At the tip of a robot welding torch, shielding gas must surround a 1.2 mm wire right up to the arc. Design the tube that guides it.

Zero is the front end of the torch's neck, and distances run toward the arc. A ceramic insulator carries a male M18 × 1 thread from 3.75 to 11.25 mm; its front face, 16.5 mm across, is at 15 mm. Gas enters through 2 mm holes at 17 mm in the live tip holder, which is 10 mm in diameter from 15 to 28 mm. The live contact tip is 8 mm in diameter from 28 to 44 mm, then narrows to end at 51 mm. Neither may touch your part, which has to come off to change the tip. To get into corners, stay under 25 mm in diameter and 20 mm at the mouth. Welding is 250 A at 30% duty, with constant spatter. Fit one per robot, 400 a year.

Heat at the mouth settles the material: copper carries it back along the tube, and spatter sticks to it less readily than to steel.

The nozzle is 53 mm long, so its mouth stands 2 mm beyond the contact tip and shelters it. A 15 mm bore leaves 3.5 mm all round the 8 mm tip, a gas passage of π/4 × (15² − 8²) = 126 mm². Round the 10 mm holder behind the tip it leaves 2.5 mm, and π/4 × (15² − 10²) = 98 mm².

The rear is threaded M18 × 1, so the nozzle unscrews to free the tip. The step down to the 15 mm bore lands on the ceramic's front face and sets the depth. The last 3 mm at the back opens to 19 mm.

Outside, it is 21 mm in diameter, which gives a 3 mm wall along the hot length. The last 15 mm taper to 18 mm for access to corners and leave 1.5 mm at the mouth. It is turned from bar and tapped.

CAD program (build123d, mm):

```python
"""Gas nozzle."""

from build123d import *

HERE = Location()
TO_NY = Rot(90, 0, 0)


def outline(corners):
    """A sketch through corners (x, y) or (x, y, radius)."""
    with BuildSketch() as sketch:
        with BuildLine():
            Polyline(*[c[:2] for c in corners], close=True)
        make_face()
        for x, y, r in (c for c in corners if len(c) == 3):
            fillet(sketch.vertices().sort_by_distance((x, y, 0))[0], r)
    return sketch.sketch


def turned(profile, at=HERE, mode=Mode.ADD):
    """Revolves corners (diameter, z) or (diameter, z, radius) about z."""
    revolve(outline([(d / 2, *rest) for d, *rest in profile]).moved(at * TO_NY), at.z_axis, mode=mode)


def machined(*features):
    for feature in features:
        feature.cut()


NOZZLE_L = 53
NOZZLE_THREAD = 18


def lathe_piece(profile, *features):
    with BuildPart() as piece:
        turned(profile)
        machined(*features)
    return piece.part


NOZZLE_PROFILE = [(21, 0), (21, 38), (18, NOZZLE_L), (15, NOZZLE_L), (15, 15), (17, 15), (17, 13), (NOZZLE_THREAD, 13), (NOZZLE_THREAD, 3), (19, 3), (19, 0)]

result = lathe_piece(NOZZLE_PROFILE)
```
